A switch handle outside a steel box turns a lever inside it through this part. Sizes in mm from the inner end of the bearing bush.

- Bush: bore 14.05, length 17.55. The part turns 80° in it and must stay free however tight the handle's screw is.
- Lever: 2.5 thick, at the bush's inner end. Its hole is 19.2 diameter with flats 15.2 apart.
- Handle: 3 thick, at the outer end, fitted last and fixed from outside with a screwdriver. Its hole is 14.15 diameter with flats 9.2 apart, parallel to the lever's.
- Torque: a 150 N pull 87.5 from the axis, 13.1 N m.
- Room: another rotor turns 4.6 inward from the bush's inner end.
- Greased, indoors. 3,000 a year.

Everything is assembled from the inner end outward, so the diameters step down that way: a 21 mm flange, a 19 mm seat for the lever and a 13.95 mm journal.

The flange is only 1.2 mm thick. With the 2.55 mm lever seat and 0.15 mm of play it ends 3.9 mm from the bush, 0.7 mm clear of the rotor. With the handle pushed in against the bush the play there is 0.3 mm, and the flange is still 0.55 mm clear.

The lever seat and the handle's shoulder are 17.85 mm apart on a 17.55 mm bush. The handle's M6 screw therefore clamps the handle to the shaft and leaves 0.3 mm of end play. The outer flats are 2.7 mm long, shorter than the handle is thick, so the screw bears on the handle first.

There 13.1 N m on a 7.1 mm arm is 1,850 N on half a flat of 5.3 x 2.7 mm: about 130 MPa on average and twice that at the edge. Hence 42CrMo4, with all flats milled after turning.

The model, in build123d:

```python
"""Shaft. Z = 0 is the flange's inner face, 3.9 mm inward of the bush's inner end at mid-play; +Z points outward, to the handle."""

from build123d import *

PLATE = 3
HANDLE_Y = 112
SHAFT_D = 14
HANDLE_FLATS = 9
DRIVE_T = 2.5
DRIVE_SEAT = 19
DRIVE_FLATS = 15
DRIVE_Y = 91.6
END_CHAMFER = 0.4
SUB, LOW = Mode.SUBTRACT, (Align.CENTER, Align.CENTER, Align.MIN)


def make_turned(steps, bore=0, grooves=()):
    """Round piece from (diameter, length) steps that follow each other along +Z, with grooves of (diameter, start, width)."""
    with BuildPart() as piece:
        z = 0
        for d, length in steps:
            with Locations((0, 0, z)):
                Cylinder(d / 2, length, align=LOW)
            z += length
        chamfer(piece.faces().sort_by(Axis.Z)[0].edges(), END_CHAMFER)
        if bore:
            Hole(bore / 2)
        for d, start, width in grooves:
            with Locations((0, 0, start)):
                add(make_tube(2 * d, d, width), mode=SUB)
    return piece.part


SHAFT = [(21, 1.2), (DRIVE_SEAT, DRIVE_T + 0.05), (SHAFT_D - 0.05, HANDLE_Y - DRIVE_Y - DRIVE_T + PLATE - 0.35)]
HANDLE_SEAT, SHAFT_TAP = PLATE - 0.3, 15


def make_tube(outer, inner, length):
    with BuildPart() as tube:
        Cylinder(outer / 2, length, align=LOW)
        Hole(inner / 2)
    return tube.part


length = sum(step[1] for step in SHAFT)
with BuildPart() as shaft:
    add(make_turned(SHAFT))
    for flats, start in ((DRIVE_FLATS, SHAFT[0][1]), (HANDLE_FLATS, length - HANDLE_SEAT)):
        with Locations(*[(0, s * (flats / 2 + 5), start) for s in (1, -1)]):
            Box(30, 10, length, align=LOW, mode=SUB)
    with Locations((0, 0, length)):
        Hole(3, SHAFT_TAP)

result = shaft.part
```
